A cleaning robot backs over this piece into its dock and stands on it while parked. Datum: floor and centre line, +y into the dock, whose front face is at y = 10.

- Dock floor: 4.3 mm high, with holes of 5.2 at (±144.5, 18).
- Parked tyres: 68 diameter, 20 wide, 250 apart, axle at y = -80, standing 4 mm up; 12 N each.
- Parked front caster: touches at (0, -203), also 4 mm up.
- Centre the robot within 3 mm, and hold it against 6 N pushing it out.
- A polypropylene basin stands on top, with 3.6 mm pegs at (±51, -14) and (±85, -44).
- The robot's rim passes 19 mm above the floor ahead of y = -84, and 23.6 behind.
- Nothing ahead of y = -254.
- Wet floor; 60,000 a year.

The tyres need a gentle climb, so their lanes rise from a 1.5 mm lip to 4 mm over 80 mm, with low cross bars for grip. On that slope the parked caster would stand too low; the middle lane therefore reaches 4 mm within 10.

Chocks 2.5 mm high touch the tyres 22° ahead of their lowest point. They hold 2 x 12 N x tan 22° = 9.7 N, above the 6 asked. Rails beside the tyres leave 0.5 mm a side and splay at the entry to catch a crooked approach.

I mould it in ABS. The basin's polypropylene shrinks differently, so its pegs get crosswise slots, longer at the outer pair. Pockets underneath leave a 2.4 mm deck on 2 mm ribs, which avoids a thick slab. If they ended at y = -146, and the banks' hollows at y = -170, the lanes ahead would be solid up to 4 mm thick and the banks up to 6.8; they would cool slowly, sink and warp. So the pockets run on to y = -226 in the middle lane and to y = -190 in the tyres' lanes, their roofs sloping with the surface, and the banks' hollows to y = -199 under a 2.5 mm skin. Only the lips ahead of them stay solid, up to 2.8 mm thick. Narrow pockets along the banks' feet core a strip 10 mm wide that would otherwise be 4 mm thick and more. Two hooks drop 4.4 mm pins into the dock's holes, so no screws are needed. The side banks peak at 18.4 and 22.5 mm, under the robot's rim.

The part in FreeCAD (millimetres):

```python
"""Ramp."""

import math
import FreeCAD as App
import Part
from FreeCAD import Vector


def both(*spots):
    """The spots and their mirror images across x = 0."""
    return [(side * x, y) for x, y in spots for side in (1, -1)]


DRAFT = 1
COVE = 1.3
MID_COVE = 1.1
WIDTH = 340
DEPTH = 465
TOWER_DEPTH = 235
HALF = WIDTH / 2
WALL = 2.5
FOOT_H = 2
CHEEK_Y = 10
RAMP_HALF, RAMP_FRONT, RAMP_CORNER, RAMP_TOP, RAMP_LIP = 166, TOWER_DEPTH - DEPTH, 28, 4, 1.5
TREAD_X, TREAD_Y, TREAD_PITCH, TREADS = (105, 141), -218, 10.4, 6
LANE_HALF = 63
LIP_NOTCHES = both((107, RAMP_FRONT))
BANK_TOP = (18.4, 22.5)  # lower than the robot's rim
BAY_FLOOR = 4.3
RAMP_HOOKS = both((144.5, 18))
BASIN_PEGS = both((51, -14), (85, -44))
PEG_HOLE, PEG_PLAY = 4.1, (0.2, 0.2, 0.8, 0.8)
CHOCK_H, RAIL_GAP, RAIL_Y, RAIL_H = 2.5, 0.5, (-135, -105, -66), 6
ROBOT_Y = -80
WHEEL_D = 68
WHEEL_W = 20
TRACK = 250
UP = Vector(0, 0, 1)


def rect(x0, x1, y0, y1):
    return [(x0, y0), (x1, y0), (x1, y1), (x0, y1)]


def face(points):
    return Part.Face(Part.makePolygon(points + points[:1]))


def along_x(corners, start, end):
    """The y, z corners drawn along x."""
    return face([Vector(start, y, z) for y, z in corners]).extrude(Vector(end - start, 0, 0))


def along_y(corners, start, end):
    """The x, z corners drawn along y."""
    return face([Vector(x, start, z) for x, z in corners]).extrude(Vector(0, end - start, 0))


def bar(a, b, width, start, end):
    """A round-ended bar from centre a to centre b."""
    a, b = Vector(a[0], a[1], start), Vector(b[0], b[1], start)
    along = (b - a).normalize() * (width / 2)
    across = Vector(-along.y, along.x, 0)
    outline = Part.Wire([
        Part.LineSegment(a - across, b - across).toShape(),
        Part.Arc(b - across, b + along, b + across).toShape(),
        Part.LineSegment(b + across, a + across).toShape(),
        Part.Arc(a + across, a - along, a - across).toShape(),
    ])
    return Part.Face(outline).extrude(Vector(0, 0, end - start))


def lean(height, draft):
    return abs(height) * math.tan(math.radians(draft))


def pulled(corners, start, end, draft=DRAFT):
    """The counter-clockwise corners drawn along z, widest at start."""
    inset = lean(end - start, draft)
    wide = [Vector(x, y, start) for x, y in corners]
    narrow = []
    for a, b, c in zip(wide[-1:] + wide[:-1], wide, wide[1:] + wide[:1]):
        n1 = UP.cross((b - a).normalize())
        n2 = UP.cross((c - b).normalize())
        narrow.append(b + (n1 + n2) * (inset / (1 + n1.dot(n2))) + Vector(0, 0, end - start))
    faces = [face(wide), face(narrow)]
    for i in range(len(wide)):
        faces.append(face([wide[i - 1], wide[i], narrow[i], narrow[i - 1]]))
    return Part.makeSolid(Part.makeShell(faces))


def rounded(x0, x1, y0, y1, r, start, end, draft=DRAFT):
    """A rectangle with round corners drawn along z, widest at start."""
    (low, r0), (high, r1) = sorted(((start, r), (end, r - lean(end - start, draft))))
    x0, x1, y0, y1 = x0 + r, x1 - r, y0 + r, y1 - r  # the corners' centres
    middle = along_x([(y0 - r0, low), (y1 + r0, low), (y1 + r1, high), (y0 - r1, high)], x0, x1)
    parts = [
        along_y([(x0 - r0, low), (x0, low), (x0, high), (x0 - r1, high)], y0, y1),
        along_y([(x1, low), (x1 + r0, low), (x1 + r1, high), (x1, high)], y0, y1),
    ]
    for x, y, turn in ((x1, y1, 0), (x0, y1, 90), (x0, y0, 180), (x1, y0, 270)):
        centre = Vector(x, y, low)
        parts.append(Part.makeCone(r0, r1, high - low, centre, UP, 90).rotated(centre, UP, turn))
    return middle.multiFuse(parts).removeSplitter().Solids[0]


def tread(x0, x1, y, width, start, end, draft):
    """A round-ended bar along x with drafted sides."""
    r0 = width / 2
    r1 = r0 - lean(end - start, draft)
    middle = along_x([(y - r0, start), (y + r0, start), (y + r1, end), (y - r1, end)], x0, x1)
    ends = []
    for x, turn in ((x0, 90), (x1, -90)):
        centre = Vector(x, y, start)
        ends.append(Part.makeCone(r0, r1, end - start, centre, UP, 180).rotated(centre, UP, turn))
    return middle.multiFuse(ends).removeSplitter().Solids[0]


def hollow(w, h, r, floor, radius):
    """A room from z = 0 whose floor meets its walls in a radius."""
    room = rounded(-w / 2, w / 2, -h / 2, h / 2, r, 0, floor)
    return room.makeFillet(radius, [e for e in room.Edges if e.CenterOfMass.z > floor - 1e-4])


def copies(shape, spots):
    return [shape.translated(Vector(x, y, 0)) for x, y in spots]


def mirrored(solid):
    return [solid, solid.mirror(Vector(0, 0, 0), Vector(1, 0, 0))]


def ramp_plan(inset):
    plan = rounded(inset - RAMP_HALF, RAMP_HALF - inset, RAMP_FRONT + inset, 100, RAMP_CORNER - inset, 0, 30, 2)
    return plan.common(pulled(rect(-HALF, HALF, -300, CHEEK_Y - 2.3 - inset), 0, 30, 2)).Solids[0]


def ramp_banks(drop):
    # drawn from below the floor, where the roof of the hollow runs out
    side = [(-205, -1), (-205, 2 - drop), (-85, BANK_TOP[0] - drop), (-62, BANK_TOP[0] - drop), (-34, BANK_TOP[1] - drop), (20, BANK_TOP[1] - drop), (20, -1)]
    across = [(TREAD_X[1] + 1 + drop * 1.3, 0), (TREAD_X[1] + 1 + drop * 1.3, 2), (156 + drop * 1.3, 25), (HALF, 25), (HALF, 0)]
    return mirrored(along_x(side, 0, HALF).common(along_y(across, RAMP_FRONT, 20)).Solids[0])


level = -150


def surface(y):
    return RAMP_LIP + (RAMP_TOP - RAMP_LIP) * (y - RAMP_FRONT) / (level - RAMP_FRONT)


ramp = along_x([(RAMP_FRONT, 0), (RAMP_FRONT, RAMP_LIP), (level, RAMP_TOP), (20, RAMP_TOP), (20, 0)], -HALF, HALF)
lane = along_x([(RAMP_FRONT, 0), (RAMP_FRONT, RAMP_LIP + 0.5), (RAMP_FRONT + 10, RAMP_TOP), (level, RAMP_TOP), (level, 0)], -LANE_HALF, LANE_HALF)
ramp = ramp.multiFuse([lane] + ramp_banks(0)).removeSplitter()
ramp = ramp.common(ramp_plan(0))
ramp = ramp.cut(copies(rounded(-2, 2, -2.5, 2.5, 0.8, RAMP_TOP, 0, 2), LIP_NOTCHES))

added = []
for y in [TREAD_Y + k * TREAD_PITCH for k in range(TREADS)]:
    added += mirrored(tread(TREAD_X[0] + 1, TREAD_X[1] - 1, y, 2.6, surface(y) - 0.2, min(surface(y) + 0.9, RAMP_TOP), 20))
# chocks hold the parked robot against the 6 N that pushes it out
touch = ROBOT_Y - math.sqrt(CHOCK_H * (WHEEL_D - CHOCK_H))
chock = [(touch + 2, RAMP_TOP - 0.5), (touch, RAMP_TOP + CHOCK_H), (touch - 1.5, RAMP_TOP + CHOCK_H), (touch - 7, RAMP_TOP - 0.5)]
added += mirrored(along_x(chock, TRACK / 2 - 12, TRACK / 2 + 12))
# rails lead the tyres to the middle, well within the 3 mm asked
gauge = TRACK / 2 + WHEEL_W / 2 + RAIL_GAP
rail = [(gauge + 6, RAIL_Y[0]), (gauge, RAIL_Y[1]), (gauge, RAIL_Y[2])]
added += mirrored(pulled([(x + 2.2, y) for x, y in rail] + rail[::-1], RAMP_TOP - 0.5, RAMP_TOP + RAIL_H))
ramp = ramp.multiFuse(added).removeSplitter()

# the basin's pegs: slots across, since PP and ABS shrink differently, the outer ones longer
ramp = ramp.cut([bar((x - play, y), (x + play, y), PEG_HOLE, 0, RAMP_TOP) for (x, y), play in zip(BASIN_PEGS, PEG_PLAY)])

# hollow underneath, with ribs
rooms = []
plan = ramp_plan(WALL)
for bank in ramp_banks(WALL):
    bank = bank.common(plan)
    room = bank.common(pulled(rect(-HALF, HALF, -170, 20), 0, 30)).Solids[0]
    rooms.append(room.makeFillet(COVE, [e for e in room.Edges if e.CenterOfMass.z > RAMP_TOP + 1 and e.BoundBox.YLength > 0.9 * e.Length]))
    rooms.append(bank.common(pulled(rect(-HALF, HALF, -199, -172), 0, 30)).Solids[0])
rooms += copies(hollow(32, 36, 2, 1.6, MID_COVE), [(34 * (i + 0.5), -14 - 38 * j) for i in range(-4, 4) for j in range(4)])
rooms += copies(hollow(6, 36, 2, 1.6, MID_COVE), both(*[(140, -14 - 38 * j) for j in range(4)]))  # along the banks' feet
# ahead of these the roofs slope with the lanes, 2.4 under their surface
middle_rooms = copies(rounded(-14.5, 14.5, -19, 19, 2, 0, 3), both(*[(x, y) for x in (15.5, 46.5) for y in (-167, -207)]))
tyre_rooms = copies(rounded(-19.5, 19.5, -21, 21, 2, 0, 3), both((82.5, -169), (123.5, -169)))
for group, roof in ((middle_rooms, [(-228, 0), (-220, 1.6)]), (tyre_rooms, [(RAMP_FRONT, RAMP_LIP - 2.4), (level, 1.6)])):
    under = along_x(roof + [(-140, 1.6), (-140, -2), (RAMP_FRONT, -2)], -HALF, HALF)
    rooms += [room.common(under).Solids[0] for room in group]
ramp = ramp.cut(rooms)

# hooks that drop into the dock's floor
hooks = []
peg_h = BAY_FLOOR - FOOT_H
for x, y in RAMP_HOOKS:
    hooks.append(pulled(rect(x - 4, x + 4, 2, CHEEK_Y - 2.4), RAMP_TOP - 1, BAY_FLOOR + 2.3))
    hooks.append(bar((x, 6), (x, y), 7.6, BAY_FLOOR + 0.3, BAY_FLOOR + 2.3))
    hooks.append(Part.makeCone(2.2 - lean(peg_h, DRAFT), 2.2, peg_h, Vector(x, y, FOOT_H + 0.3)))
ramp = ramp.multiFuse(hooks).removeSplitter()

result = ramp
Part.show(result)
```
